- Job: protect the Wi-Fi board under a toy quadcopter and let out about 1 W of heat.
- Datum: x from the centre plane, y toward the tail, z up from the rim of the body above. Sizes in mm.
- Rim to meet: y -22.5 to 14, 31.2 wide, 25.6 at the front.
- Board underside at z -4.4. A camera ribbon bows down to z -7.6 below it. The board's wire aerial, 0.6 thick, runs out to the tail at about x 2, z -1.3.
- Body bosses for 1.4 x 4 screws: (±11.6, 9.6) and (±11.4, -16), ends at z -4.5.
- The tail piece behind offers a screw at (0, 17.3), with its seat at z -4.4.
- Two camera brackets, 2 thick at x ±9.2, pass the front wall. Their necks' undersides at z -1.1 need closing from below. Under the neck, each bracket has a shoulder before the wall, at y -23.05, and one behind it, at y -21.15.
- The camera housing, turned straight down, must stop with its rear face at y -26.4.
- The ground is at z -16.5. Keep 5 clear of it.
- 500,000 a year; 1 m drops.

The cover is a shallow ABS tray, injection-moulded with a 1.0 mm wall. Its floor lies at z -9.4, which clears the ribbon and stays well above the ground. Sloped lower edges soften a belly landing.

Heat leaves through rows of slots 1.5 mm wide in the floor, shorter slots beside them and two openings in each side wall. All can be formed in the mould's opening direction. A shallow round seat interrupts the rows.

Four bosses rise to the body's bosses and hide the screw heads in counterbores. A tab reaches under the tail piece and takes the fifth screw, so the joint between the two cannot gape. Above the tab the rear wall is notched, which lets the aerial through.

In front, notches close round the brackets' necks from below. Under each notch the wall is thickened to 1.8 mm, to fit between the bracket's shoulders. Two ribs at x ±4.8 run forward to y -26.4 and stop the camera when it looks straight down.

CAD program (FreeCAD, mm):

```python
"""Belly cover. Covers the video board; louvres, slots and the blank seat of a second camera.

Here z counts up from the ground, so the rim, z 0 in the brief, lies at KEEL_Z = 16.5. The cheeks are the camera's brackets.
"""

import math

import FreeCAD as App
import Part
from FreeCAD import Vector

WALL = 1.0
DRAFT = 1.0
PIN_DRAFT = 0.6
SHUT_OFF = 3.0  # draft where steel shuts on steel
SCREW_CLEAR, SCREW_WELL = 1.7, 3
WELL_BOSS_D = 4.8
BELLY_Z = 7.1
LOUVRE_Z = 9.5
KEEL_Z = 16.5
KEEL_FRONT, KEEL_SIDE, BELLY_END, TAIL_Y = -22.5, 15.6, 14, 58.4
KEEL_PLAN = [(12.8, KEEL_FRONT, 2), (KEEL_SIDE, -15.5, 3), (KEEL_SIDE, 24, 3), (22.7, 34, 3), (22.7, 44.5, 3), (15.1, TAIL_Y, 1.3)]
TILT_Y = -33.2
TILT_Z = 18.4
CAMERA_R = 6.8
CHEEK_X = 8.2
CHEEK_R = 6
CHEEK_T = 2
CHEEK_NECK = 3
CHEEK_SEAT = (KEEL_FRONT - 0.5, KEEL_FRONT + 1.3)  # the wall between its shoulders
RIBBON_HALF = 3.6
TAB_SCREW_Y = 17.3
BELLY_SCREWS, BELLY_BOSS_Z, TAB_Z = [(11.6, 9.6), (11.4, -16)], 12, 12.1
LOUVRES = 6
BELLY_SLOT_PITCH, BELLY_SEAT_Y, BELLY_SEAT_D = 2.6, -11.8, 10


def slope(degrees):
    return math.tan(math.radians(degrees))


def pair(x, y):
    return [(x, y), (-x, y)]


def whole(half):
    """A symmetric plan from its right half."""
    return [*half, *((-x, y, r) for x, y, r in reversed(half) if x)]


def oblong(x0, x1, y0, y1, r=0):
    return [(x0, y0, r), (x1, y0, r), (x1, y1, r), (x0, y1, r)]


def placed(shapes, places):
    """Copies of the shapes at each place (x, y)."""
    return [shape.translated(Vector(x, y, 0)) for x, y in places for shape in shapes]


def outline(corners, z=0, inset=0):
    """A wire of lines and arcs round convex, counterclockwise corners (x, y, radius), moved in by inset."""
    points = [Vector(x, y, z) for x, y, r in corners]
    turns = []
    for k, (x, y, r) in enumerate(corners):
        come = (points[k] - points[k - 1]).normalize()
        go = (points[(k + 1) % len(points)] - points[k]).normalize()
        half = math.atan2(come.cross(go).z, come.dot(go)) / 2
        inward = Vector(0, 0, 1).cross(come + go).normalize()
        point = points[k] + inward * (inset / math.cos(half))
        radius = max(r - inset, 0.2) if r else 0
        run = radius * math.tan(half)
        turns.append((point - come * run, point + inward * (radius / math.cos(half) - radius), point + go * run))
    edges = []
    for (start, middle, end), following in zip(turns, turns[1:] + turns[:1]):
        if (end - start).Length > 1e-6:
            edges.append(Part.Arc(start, middle, end).toShape())
        if (following[0] - end).Length > 1e-6:
            edges.append(Part.LineSegment(end, following[0]).toShape())
    return Part.Wire(edges)


def pad(corners, z0, z1, draft=DRAFT, inset=0):
    """An outline extruded from z0 to z1, narrowing by its draft on the way."""
    narrowed = inset + abs(z1 - z0) * slope(draft)
    return Part.makeLoft([outline(corners, z0, inset), outline(corners, z1, narrowed)], True, True)


def boss(d, z0, z1, draft=PIN_DRAFT):
    """A round boss or core pin of diameter d at z0, narrowing by its draft toward z1."""
    height = abs(z1 - z0)
    base, direction = Vector(0, 0, z0), Vector(0, 0, 1 if z1 > z0 else -1)
    if not draft:
        return Part.makeCylinder(d / 2, height, base, direction)
    return Part.makeCone(d / 2, d / 2 - height * slope(draft), height, base, direction)


def screw_well(face, seat, through=2.3):
    """A counterbore from below up to the seat of a screw's head, and the hole for its shank."""
    return [
        boss(SCREW_WELL + 2 * (seat - face + 1) * slope(PIN_DRAFT), face - 1, seat),
        boss(SCREW_CLEAR + 0.05, seat - 0.5, seat + through),
    ]


BELLY_PLAN = whole([*KEEL_PLAN[:2], (KEEL_SIDE, BELLY_END - 0.1, 1.3)])


def belly(inset=0):
    return Part.makeLoft([
        outline(BELLY_PLAN, BELLY_Z + inset, 1.5 + 0.6 * inset),
        outline(BELLY_PLAN, BELLY_Z + 1.5 + 0.6 * inset, 0.45 + inset),
        outline(BELLY_PLAN, KEEL_Z + inset, 0.95 * inset),
    ], True, True)


def belly_notches():
    notch = pad(oblong(-CHEEK_T / 2, CHEEK_T / 2, -1.5, 1.8), KEEL_Z + 1, TILT_Z - CHEEK_NECK - 0.1, DRAFT, -0.12)
    return [
        *placed([notch], pair(CHEEK_X + CHEEK_T / 2, KEEL_FRONT)),
        pad(oblong(-2.7, 2.7, BELLY_END - 2, BELLY_END + 1), KEEL_Z + 1, TAB_Z, SHUT_OFF, -0.2),
    ]


def belly_openings():
    """Louvres, slots, side vents and screw wells."""
    through = BELLY_Z - 0.1, BELLY_Z + WALL
    openings = []
    for k in range(LOUVRES):  # they run up to the round seat from both ends
        x = (k - (LOUVRES - 1) / 2) * BELLY_SLOT_PITCH
        clear = math.sqrt((BELLY_SEAT_D / 2 + 0.4) ** 2 - min(abs(x) - 0.5, BELLY_SEAT_D / 2) ** 2)
        for y0, y1 in ((-20, BELLY_SEAT_Y - clear), (BELLY_SEAT_Y + clear, 9.5)):
            openings.append(pad(oblong(x - 0.75, x + 0.75, y0, y1, 0.7), *through, 2))
    slot = pad(oblong(-0.55, 0.55, -1.6, 1.6, 0.5), *through, 2)
    for k in range(4):
        openings += placed([slot], pair(12.1, -3.2 + (k - 1.5) * 5))
    vent = pad(oblong(-1.8, 1.8, -2.1, 2.1), BELLY_Z - 0.1, BELLY_Z + 4.3, SHUT_OFF)
    for k in range(2):
        openings += placed([vent], pair(KEEL_SIDE, -4.5 + (k - 0.5) * 10))
    for screw in BELLY_SCREWS:
        openings += placed(screw_well(BELLY_Z, BELLY_BOSS_Z - WALL), pair(*screw))
    openings += placed(screw_well(LOUVRE_Z, TAB_Z - WALL), [(0, TAB_SCREW_Y)])
    return openings


floor = BELLY_Z + WALL
cover = belly().cut(belly(WALL))

# seats for the cheeks' shoulders
seats = [
    pad(oblong(-1, 1, CHEEK_SEAT[0], KEEL_FRONT + 0.7), TILT_Z - CHEEK_NECK, TILT_Z - CHEEK_R, PIN_DRAFT),
    pad(oblong(-1, 1, KEEL_FRONT + 0.9, CHEEK_SEAT[1]), BELLY_Z + 2, TILT_Z - CHEEK_NECK, PIN_DRAFT, -0.06),
]
cover = cover.fuse(placed(seats, pair(CHEEK_X + CHEEK_T / 2, 0))).removeSplitter()
cover = cover.cut(belly_notches())

tab = pad([(-2.45, BELLY_END - 1.1, 0), (2.45, BELLY_END - 1.1, 0), (2.45, TAB_SCREW_Y + 2.45, 2.4), (-2.45, TAB_SCREW_Y + 2.45, 2.4)], TAB_Z, LOUVRE_Z + 0.1)
# the camera's stops when it looks down
stop = pad(oblong(-0.6, 0.6, TILT_Y + CAMERA_R, KEEL_FRONT + 0.8), KEEL_Z, TILT_Z - 5)
additions = [tab, *placed([stop], pair(RIBBON_HALF + 1.2, 0))]
for screw in BELLY_SCREWS:
    additions += placed([boss(WELL_BOSS_D + 0.2, floor - 0.3, BELLY_BOSS_Z)], pair(*screw))
cover = cover.fuse(additions).removeSplitter()
cover = cover.cut(belly_openings())

camera_seat = boss(BELLY_SEAT_D, BELLY_Z + 0.1, BELLY_Z - 0.3, 10)
recess = boss(7, BELLY_Z - 0.4, BELLY_Z - 0.1, 0)
cover = cover.fuse(placed([camera_seat], [(0, BELLY_SEAT_Y)])).removeSplitter()
cover = cover.cut(placed([recess], [(0, BELLY_SEAT_Y)]))

result = cover.removeSplitter()
Part.show(result)
```
